- Carries a vehicle's control gear, so that it can be wired on the bench and fitted as one unit.
- Datum: x from centre, y negative ahead of the body seam; the plate's underside lies 6 mm above a steel deck.
- Deck: M4 threads at (±106, −361) and (±106, −122). Bolt ends stand 2 mm above it at x ±105.
- Room: ribs at x ±120; the deck ends at y −385 and a wall stands at y 0.
- Mounting rail: M3 screws at (±104, −180).
- Two motor drivers: M3 at x ±56, y −104 and −20.
- Circuit board: M3 standoffs at x 0 and ±85, y −360 and −240, with 6 mm studs.
- Load: about 2.5 kg in all, 0.64 kg of it in the drivers; shocks of 5 g.
- Indoors. 200 a year.

Twelve M3 screws have to hold from one side, because the plate's underside can't be reached once it is fitted. In 3 mm steel each gets six turns of thread, so the holes are tapped directly and no nuts are needed. The 6 mm standoff studs come out 3 mm below, half of the gap to the deck.

The plate is 230 × 360 mm, from y −372 to −12. That leaves 5 mm to each rib and room for all devices. Its four fixing holes are 4.5 mm for M4.

The rear pair of fixings is at y −122, so 110 mm of plate overhangs with the drivers on it. At 5 g they and the overhanging plate weigh 60 N, about 60 mm out: 60 × 60 / 332 = 11 MPa between the holes, so a third pair isn't needed.

S235 is laser-cut with 5 mm corners, tapped and zinc plated. It needs no bends.

The model, in build123d:

```python
"""Electrics plate."""

from build123d import *

def grid(across, along, x=0, y=0):
    return [(x + i * across / 2, y + k * along / 2) for i in (1, -1) for k in (-1, 1)]


def pairs(x, *ys):
    return [(side * x, y) for y in ys for side in (1, -1)]


CLEAR = {3: 3.4, 4: 4.5, 5: 5.5, 6: 6.6, 8: 9, 10: 11}
GEAR_PLATE_T = 3
GEAR_PLATE_SCREWS = pairs(106, -361, -122)
DIN_Y = -180
DIN_SCREWS = pairs(104, DIN_Y)
DRIVERS, DRIVER_EAR = pairs(56, -62), 42
BOARD_Y = -300
BOARD_HOLES = [*grid(170, 120), (0, 60), (0, -60)]


def level(z):
    return Plane.XY.offset(z)


def outline(plane, corners):
    """A sketch through corners (u, v), or (u, v, radius) where rounded."""
    with BuildSketch(plane) as sketch:
        Polygon(*[corner[:2] for corner in corners], align=None)
        for u, v, *radius in corners:
            if any(radius):
                fillet(sketch.vertices().sort_by_distance((u, v, 0))[0], radius[0])
    return sketch.sketch


def oblong(wide, long, radius=0, u=0, v=0):
    return [(u + i * wide / 2, v + k * long / 2, radius) for i, k in ((-1, -1), (1, -1), (1, 1), (-1, 1))]


def prism(plane, corners, depth, mode=Mode.ADD):
    extrude(outline(plane, corners), depth, dir=plane.z_dir, mode=mode)


def block(xs, ys, zs, radius=0, mode=Mode.ADD):
    prism(level(min(zs)), oblong(abs(xs[1] - xs[0]), abs(ys[1] - ys[0]), radius, sum(xs) / 2, sum(ys) / 2), abs(zs[1] - zs[0]), mode)


def holes(plane, diameter, points=((0, 0),), depth=None):
    with Locations(plane), Locations(*points):
        Hole(diameter / 2, depth)


DRIVER_SCREWS = [(x, y + side * DRIVER_EAR) for x, y in DRIVERS for side in (1, -1)]
STANDOFFS = [(x, BOARD_Y + y) for x, y in BOARD_HOLES]

with BuildPart() as plate:
    block((-115, 115), (-372, -12), (0, GEAR_PLATE_T), 5)
    holes(Plane.XY, CLEAR[4], GEAR_PLATE_SCREWS)
    holes(Plane.XY, 3, DIN_SCREWS + DRIVER_SCREWS + STANDOFFS)

result = plate.part
```
